A lifting arm in a cart-moving robot rides up two wedges on a pair of track rollers, and this piece carries both. The arm is 30 mm wide, and the piece sits fast in a hole through it. The rollers have 6 mm plain bores, are 10 mm wide and run with their middles 20.4 mm either side of the arm's centre. Each presses with 1.4 kN while it turns, 250,000 times in the robot's life. The rollers must stay on, yet be replaceable. 400 a year.

Each roller hangs outside the arm, so the pin bends most at the arm's face: 1,400 N × 5.4 mm = 7.6 N m. On a 6 mm pin that is 360 MPa, too much for soft steel under repeated load. I turn it from 42CrMo4, harden it to 54 HRC and grind it; the hard surface also suits the rollers' plain bores, which press on it with 1,400/(6 × 10) = 23 MPa.

The middle is 7 mm thick and is the only part that grips the arm. The 6 mm ends therefore pass through the hole freely and aren't scored when the pin is pressed in. Short tapers join the two diameters just inside the arm's faces.

Grooves of 5 mm diameter take snap-on clips 0.3 mm outside the rollers. They lie beyond the load, so they don't weaken the pin where it bends. Overall it is 57 mm long, with chamfered ends.

The part in CadQuery (millimetres):

```python
"""Roller pin."""

import cadquery as cq

SIDES = (-1, 1)
LEAD_IN = 0.5
PIN_D = 6
LIFT_ARM_W = 30
ROLLER_W = 10
ROLLER_Y = 20.4
ROLLER_PIN_HALF = 28.5
ROLLER_SEAT = 7


def symmetric(points):
    """Half an outline at y > 0, closed by its mirror image."""
    return [*points, *[(x, -y) for x, y in points[::-1]]]


def turned(*points):
    """Revolves a profile of (diameter, z) about z."""
    return (
        cq.Workplane("XZ")
        .polyline([(d / 2, z) for d, z in points])
        .close()
        .revolve(360, (0, 0, 0), (0, 1, 0))
    )


def ring(outer, inner, z0, z1):
    return (
        cq.Workplane("XY", origin=(0, 0, min(z0, z1)))
        .circle(outer / 2)
        .circle(inner / 2)
        .extrude(abs(z1 - z0))
    )


PIN_GROOVE, E_CLIP_T, E_CLIP_Y = 5, 0.7, ROLLER_Y + ROLLER_W / 2 + 0.3  # DIN 6799, 5

seat = LIFT_ARM_W / 2  # the journals pass freely through the arm
pin = turned(
    *symmetric(
        [
            (0, ROLLER_PIN_HALF),
            (PIN_D - 2 * LEAD_IN, ROLLER_PIN_HALF),
            (PIN_D, ROLLER_PIN_HALF - LEAD_IN),
            (PIN_D, seat),
            (ROLLER_SEAT, seat - 1),
        ]
    )
)
for side in SIDES:
    pin = pin.cut(ring(PIN_D + 1, PIN_GROOVE, side * E_CLIP_Y, side * (E_CLIP_Y + E_CLIP_T + 0.1)))

result = pin
```
